Six of these carry a tracked robot on the lower run of its rubber tracks, so 600 are needed a year. The belt is 70 mm wide, and its inner face runs 50 mm below the axle. Along its middle stand drive lugs 11 mm high, 24 mm wide at the foot and 18 at the tip, which the wheel must keep in line. The axle carries two sealed 6202 bearings (35 mm outside, 11 wide) whose outer faces lie 22 mm either side of the belt's middle, with a loose 26 mm spacer tube between them. The next axle is 115 mm away. A hard bump puts 1,957 N on one wheel. It runs in mud, water and summer heat at about 200 rpm.

HDPE sheds mud and takes up next to no water, so the bearing seats keep their size in the wet. At 600 a year it is turned from black rod; a mould would have to fill very thick sections.

The tread is 100 mm across and 66 mm wide. A groove 26 mm wide and 12.5 deep clears the lugs by 1 mm a side and 1.5 at the tip, and 2 mm chamfers lead them in. Both faces are dished 11 mm deep, down to the bearings.

Each seat is 0.08 mm under the bearing's size. In a bump it carries about 978 N over some 35 × 8 mm, or 3.5 MPa. Warm plastic loosens its grip, so a groove in each seat takes an O-ring that keeps the bearing from creeping. The 27 mm bore between the seats centres the spacer, so that the axle finds its way through.

CAD program (build123d, mm):

```python
"""Road wheel."""

from build123d import *

SIDES = (-1, 1)  # along z: toward the robot, away from it
LUG_W = 24
LUG_H = 11
ROAD = [(y, 70, 50) for y in (-70, 45, 160)]
WHEEL_HALF, WEB_HALF, RIM_T, RIM_EDGE = 33, 22, 16, 2
GROOVE_W, GROOVE_DEPTH, GROOVE_LEAD = LUG_W + 2, LUG_H + 1.5, 2
BOSS_D, BOSS_END, BOSS_BEARING = 56, 44, 36  # for a wheel with an outer hub, which this one lacks
SEAT_GRIP = 0.08  # the plastic seats are so much smaller than their bearings
O_DEPTH = 1.55
O_WIDTH = 2.6
SEAT_PLAY = 0.2  # under the outer bearing, for the warm plastic to grow into
LEAD_IN = 0.5
B6202 = (15, 35, 11, 21.4)
SHOULDER = 4  # behind each outer ring


def section(*corners):
    """Half section of a round piece from (diameter, z) corners."""
    with BuildSketch(Plane.XZ) as half:
        Polygon(*[(d / 2, z) for d, z in corners], align=None)
    return half.sketch


def rims(part, *places):
    """The round edges about the piece's axis at these (diameter, z)."""
    return [e for e in part.edges().filter_by(GeomType.CIRCLE)
            if any(abs(2 * e.radius - d) + (e.arc_center - Vector(0, 0, z)).length < 1e-3 for d, z in places)]


def wheel_sizes(radius, bearing):
    """Diameters of tread, groove, dish, bearing seat and bore."""
    return 2 * radius, 2 * (radius - GROOVE_DEPTH), 2 * (radius - RIM_T), bearing[1] - SEAT_GRIP, bearing[1] - 2 * SHOULDER


def seat_middles(bearing, front):
    """Where the two bearings of a wheel lie; front is the outer one's outer face."""
    return bearing[2] / 2 - WEB_HALF, front - bearing[2] / 2


radius = ROAD[0][2]
bearing = B6202
boss = False

tread, groove, dish, seat, bore = wheel_sizes(radius, bearing)
back = WEB_HALF - bearing[2]
hub, mouth, face = (BOSS_D, BOSS_END, BOSS_BEARING) if boss else (dish, WEB_HALF, WEB_HALF)
front = face - bearing[2] - SEAT_PLAY
with BuildPart() as part:
    revolve(section((bore, -back), (seat, -back), (seat, -WEB_HALF), (dish, -WEB_HALF), (dish, -WHEEL_HALF), (tread, -WHEEL_HALF),
                    (tread, -GROOVE_W / 2), (groove, -GROOVE_W / 2), (groove, GROOVE_W / 2), (tread, GROOVE_W / 2), (tread, WHEEL_HALF),
                    (hub, WHEEL_HALF), (hub, mouth), (seat, mouth), (seat, front), (bore, front)), Axis.Z)
    fillet(rims(part, (tread, -WHEEL_HALF), (tread, WHEEL_HALF), (dish, -WHEEL_HALF), (hub, max(mouth, WHEEL_HALF))), RIM_EDGE)
    chamfer(rims(part, (seat, -WEB_HALF), (seat, mouth)), LEAD_IN)
    chamfer(rims(part, *[(tread, s * GROOVE_W / 2) for s in SIDES]), GROOVE_LEAD)
    with Locations(*[(0, 0, z) for z in seat_middles(bearing, face)]):
        Cylinder(bearing[1] / 2 + O_DEPTH, O_WIDTH, mode=Mode.SUBTRACT)

result = part.part
```
